A pallet truck's two legs run on rollers held between pairs of side plates. This piece closes the far end of a leg. It ties the side plates together and turns the leg aside if it meets a pallet's foot. Yearly need: 600.

Take the side plates' end as y = 0, the leg's middle as x = 0 and the floor as z = 0.

- The side plates are 12 thick, with inner faces at x = ±45. Their ends are flat from z = 40 to 65.
- The nearest roller comes to y = −8.
- A hollow fork comes down over the leg. Its ribs stand at x = ±64, and a tube inside it, 50 to 60 from the middle, comes down to z = 66.
- The space ahead is free for 80 mm.
- The truck can push with 2.6 kN against an obstacle. Floors have steps of 3 mm.

The piece is welded across the ends of both side plates, so its root is 114 mm wide, flush with their outer faces and 7 mm clear of the fork's ribs.

I cut it from 20 mm S355 plate by laser. That thickness fits on the 25 mm flat of the side plates' ends and can sit high, well clear of floor steps and still under the fork's tube. Its top is flush with the side plates at z = 65, only 1 mm under the tube, so the weld on top must be ground flush.

After 8 mm of straight edge the sides taper to a blunt tip 42 mm out, 57 mm wide before its corners are rounded. A pallet's foot that is met off-centre slides along the slope instead of catching a square corner. The tip's corners have a 15 mm radius so that they don't cut into plastic, which leaves a flat of 43 mm. The 2.6 kN push bears on that flat with about 3 MPa. It bends the plate, as a beam of 102 mm between the middles of the side plates, with about 11 MPa, which is little for S355.

The part in FreeCAD (millimetres):

```python
"""Leg nose. Its underside lies on z = 0 here, and 45 mm over the floor on the truck."""

import FreeCAD as App
import Part
from FreeCAD import Vector

BASE_T = 20
LEG_W = 90
CHEEK_T = 12


def both_sides(half):
    """A whole outline from its right half."""
    return [*half, *[(-x, y) for x, y in reversed(half)]]


AXLE_L = LEG_W + 2 * CHEEK_T


def make_leg_nose():
    corners = both_sides([(AXLE_L / 2, 0), (AXLE_L / 2, 8), (AXLE_L / 4, 42)])
    points = [Vector(x, y, 0) for x, y in corners]
    face = Part.Face(Part.makePolygon(points + points[:1]))
    nose = face.extrude(Vector(0, 0, BASE_T))
    upright = [
        e for e in nose.Edges
        if abs(e.CenterOfMass.y - 42) < 1e-3 and abs(e.CenterOfMass.z - BASE_T / 2) < 1e-3
    ]
    return nose.makeFillet(15, upright)


result = make_leg_nose()
Part.show(result)
```
